In the elbow of a noodle machine, a 20 mm shaft swings 87 degrees about three times a second in two 6204 bearings, each 14 mm wide, at the two ends of a housing 34 mm deep. This ring keeps their inner rings apart while an M8 screw in the shaft's end clamps them with up to about 15 kN. The inner rings are about 28.5 mm across at their faces, a second spacer with a 42 mm bore surrounds the ring, the bearings are sealed, and 400 rings are needed a year.

The length is what matters: 34 less two bearings of 14 leaves 6 mm. With that, the inner rings stand as far apart as the outer ones and the clamp puts no side load on the balls.

An outside diameter of 27 mm stays on the inner rings and off the seals, and keeps 7.5 mm from the outer spacer, which stands still. The bore is 20.2 mm, so the ring slides on the shaft and leaves centring to the bearings.

The section is 252 mm², so 15 kN gives 60 MPa. Plain free-cutting steel is strong enough, and it turns quickly on the lathe, where both faces are finished square to the bore. A thin zinc coat keeps rust away in a steamy kitchen.

The part in CadQuery (millimetres):

```python
"""Inner spacer."""

import cadquery as cq

BLOCK_H = 34
PIVOT_D = 20
COLLAR_D = 27

outer = COLLAR_D
inner = PIVOT_D + 0.2
length = BLOCK_H - 28

result = cq.Workplane("XY").circle(outer / 2).circle(inner / 2).extrude(length)
```
